Right rear corner of a rover's body shell; one a year, dry, 35 °C. x forward, y left, z up, in mm.

- Outline, shared with its left twin at y 0: side y −124, roof z 170, lower edge z 86, rear an arc of radius 300 about x 99.
- At x −63 it meets the side segment, whose inside laps reach 8 into it.
- Floor plate, top at z 89: screws at (−191, −7), (−150, −115).
- Hatch, 3 thick, corner at (−131, −91), screw at (−126, −43.5).
- A pedestal hangs from z 157, x −164 to −132, screws at (−155, ±9). Its key, x −146 to −136, 26 wide and 3.6 high with a 0.6 chamfer, pushes fore and aft with 570 N, half of it here.
- A 20 × 6 bar leaves the side at x −116, z 154 to 160, swinging 7°.
- A stop button (16 thread, head 30 across, top 27 above its panel, stroke 4) must face rearward and be easy to slap without snagging.
- A hand leans with 100 N.

This corner is mostly a thin skin with many fittings, and one is needed, so I print it in PLA, standing on its flat side wall. The skin is 3 mm. Along the centre seam it turns in as a flange 3 mm thick and 8 mm deep, which gives the glue an area.

The button sits in a cup 19 mm deep, so its head stands 27 − 19 = 8 mm proud, twice its stroke. The cup is 62 mm across, which leaves 16 mm round the head for fingers to twist it free.

The pedestal's push goes into a keyway in a thick block under the roof, not into its screws: 285 N on 13 × 3 mm is about 7 MPa.

The bar's slot is 52 × 8 mm. At 7° the bar's edge reaches 25 mm from the middle, so it stays clear. The hatch lies on a 7 mm ledge, and its screw gets a boss for a threaded insert, because it will be opened often.

CAD program (build123d, mm):

```python
"""Tail right."""

import math
from functools import cache
from build123d import *

CROSS_X = -116
CROSS_Z = 154
CROSS_T = 6
CROSS_SLOT = 52
TOP, BELLY, HALF_W, NOSE_X, TAIL_X = 170, 86, 124, 242, -201
END_R, NOSE_RUN, NOSE_DROP, TAIL_EDGE = 300, 98, 58, 12
SEAM_X = (-63, 89)
TAIL_LINE_X, TAIL_LINE_Y = -162, 62
WALL = 3
FLANGE = 8
HATCH_X, HATCH_Y, HATCH_GAP, LEDGE = (-131, 119), 91, 0.3, 7
HATCH_SCREW_X, HATCH_SCREW_Y = (HATCH_X[0] + 5, HATCH_X[1] - 5), 43.5
TAPE_W = 24
PANEL_Y, PANEL_Z, STOP_SUNK, STOP_CUP = 55, 124, 19, 62  # the stop button stands 8 proud of the tail, twice its stroke
FLOOR = BELLY + WALL
TRAY_SCREWS = {"tail": [(-191, 7), (-150, 115)], "side": [(-50, 115), (72, 115)]}
STAY_X = (-164, -132)
STAY_Z = 157
STAY_W = 30
STAY_SCREW = (-155, 9)
STAY_KEY_X, STAY_KEY_W, STAY_KEY_H = (-146, -136), 26, 3.6  # passes the pedestal's push to the roof
STOP_HOLE = 16.2
PILOT_29 = 2.3
PILOT_35 = 2.8
INSERT_HOLE = 4
UP = (0, 0, 1)
DOWN = (0, 0, -1)
BACK = (-1, 0, 0)
RIGHT = (0, -1, 0)
CUT, KEEP = Mode.SUBTRACT, Mode.INTERSECT
STANDING = (Align.CENTER, Align.CENTER, Align.MIN)


def frame(at, way=UP, x=None):
    return Plane(at, x_dir=x, z_dir=way).location


def polar(r, angle):
    return r * math.cos(math.radians(angle)), r * math.sin(math.radians(angle))


def block(x, y, z, mode=Mode.ADD):
    with Locations((sum(x) / 2, sum(y) / 2, sum(z) / 2)):
        Box(abs(x[1] - x[0]), abs(y[1] - y[0]), abs(z[1] - z[0]), mode=mode)


def rod(d, length, at=(0, 0, 0), way=UP, mode=Mode.ADD):
    with Locations(frame(at, way)):
        Cylinder(d / 2, length, align=STANDING, mode=mode)


def bore(d, depth, at=(0, 0, 0), way=DOWN, lead=0):
    """A flat-bottomed hole from at, with a lead-in chamfer or countersink of that size."""
    rod(d, depth, at, way, CUT)
    if lead:
        with Locations(frame(at, way)):
            Cone(d / 2 + lead, d / 2, lead, align=STANDING, mode=CUT)


NOSE_CENTRE, TAIL_CENTRE = NOSE_X - END_R, TAIL_X + END_R
PANEL_ANGLE = math.degrees(math.asin(PANEL_Y / END_R))


def tail_panel(side, sunk):
    """The face of a panel sunk into the tail; z points out."""
    x, y = polar(1, 180 - side * PANEL_ANGLE)
    return frame((TAIL_CENTRE + x * (END_R - sunk), y * (END_R - sunk), PANEL_Z), (x, y, 0), UP)


@cache
def end_form(end, inset):
    """The nose or the tail, set in by inset: its side profile, turned about the centre of its arc in plan."""
    run, drop, centre = (NOSE_RUN, NOSE_DROP, NOSE_CENTRE) if end == "nose" else (TAIL_EDGE, TAIL_EDGE, TAIL_CENTRE)
    with BuildPart() as form:
        with BuildSketch(Plane((centre, 0, 0), x_dir=RIGHT, z_dir=BACK)):
            with BuildLine():
                Polyline((END_R - run, TOP - inset), (0, TOP - inset), (0, BELLY - 9), (END_R - inset, BELLY - 9), (END_R - inset, TOP - drop))
                if run == drop:
                    CenterArc((END_R - run, TOP - drop), run - inset, 0, 90)
                else:
                    EllipticalCenterArc((END_R - run, TOP - drop), run - inset, drop - inset, 0, arc_size=90)
            make_face()
        revolve(axis=Axis((centre, 0, 0), UP))
    return form.part


def end_slice(end, inset, x, y, z=(BELLY - 5, TOP + 5)):
    with BuildPart() as piece:
        add(end_form(end, inset))
        block(x, y, z, KEEP)
    return piece.part


def end_skin(end, x, floor):
    """The left half of the nose or tail: a shell, with a flange to glue along the centre seam."""
    wide = (x[0] - 1, x[1] + 1)
    with BuildPart() as skin:
        add(end_slice(end, 0, x, (0, HALF_W), (BELLY, TOP + 5)))
        add(end_slice(end, WALL, wide, (WALL, HALF_W - WALL)), mode=CUT)
        add(end_slice(end, FLANGE, wide, (-1, WALL + 1)), mode=CUT)
        add(end_slice(end, WALL, wide, (-1, WALL + 1), (BELLY - 5, floor + WALL)), mode=CUT)
    return skin.part


def hatch_rim(x, screw_x=None):
    """The part of the hatch's opening and ledge that lies between x[0] and x[1]."""
    block((max(x[0], HATCH_X[0] - 4), min(x[1], HATCH_X[1] + 4)), (0, HATCH_Y + 4), (TOP - 2 * WALL, TOP - 1))
    block((HATCH_X[0] + LEDGE, HATCH_X[1] - LEDGE), (-1, HATCH_Y - LEDGE), (TOP - 20, TOP + 1), CUT)
    if screw_x:
        rod(9, 8, (screw_x, HATCH_SCREW_Y, TOP - 1), DOWN)
        bore(INSERT_HOLE, 7, (screw_x, HATCH_SCREW_Y, TOP - WALL))
    block((HATCH_X[0] - HATCH_GAP, HATCH_X[1] + HATCH_GAP), (-1, HATCH_Y + HATCH_GAP), (TOP - WALL, TOP + 1), CUT)


def floor_bosses(places, z):
    """Blocks on the walls, into which the tray or the deck is screwed from below."""
    for x, y in places:
        block((x - 7.5, x + 8.5) if y < 20 and x > 0 else (x - 7.5, x + 6) if y < 20 else (x - 6, x + 6), (max(y - 7, 0), y + 7), (z, z + 13))
        bore(PILOT_29, 11.5, (x, y, z), UP)


@cache
def tail_half():
    x = (TAIL_X - 1, SEAM_X[0])
    with BuildPart() as tail:
        add(end_skin("tail", x, BELLY))
        hatch_rim(x, HATCH_SCREW_X[0])
        floor_bosses(TRAY_SCREWS["tail"], FLOOR)
        block(STAY_X, (0, STAY_W / 2 + 2), (STAY_Z, TOP - 1))  # seat of the pedestal
        block((STAY_KEY_X[0] - 0.15, STAY_KEY_X[1] + 0.15), (-1, STAY_KEY_W / 2 + 0.4), (STAY_Z, STAY_Z + STAY_KEY_H + 0.6), CUT)
        bore(PILOT_35, 9.5, (*STAY_SCREW, STAY_Z), UP)
        block((CROSS_X - CROSS_SLOT / 2, CROSS_X + CROSS_SLOT / 2), (HALF_W - WALL - 1, HALF_W + 1), (CROSS_Z - 1, CROSS_Z + CROSS_T + 1), CUT)  # the crossbar's slot
        block((TAIL_LINE_X - 0.5, TAIL_LINE_X + 0.5), (TAPE_W / 2, TAIL_LINE_Y), (TOP - 0.5, TOP + 1), CUT)
    return tail.part


with BuildPart() as tail:
    mirror(tail_half(), about=Plane.XZ)
    with Locations(tail_panel(-1, STOP_SUNK)):  # cup of the stop button
        rod(STOP_CUP + 5, STOP_SUNK + WALL - 2.4, (0, 0, -WALL))
        bore(STOP_CUP, STOP_SUNK + 1, way=UP)
        bore(STOP_HOLE, WALL)

result = tail.part
```
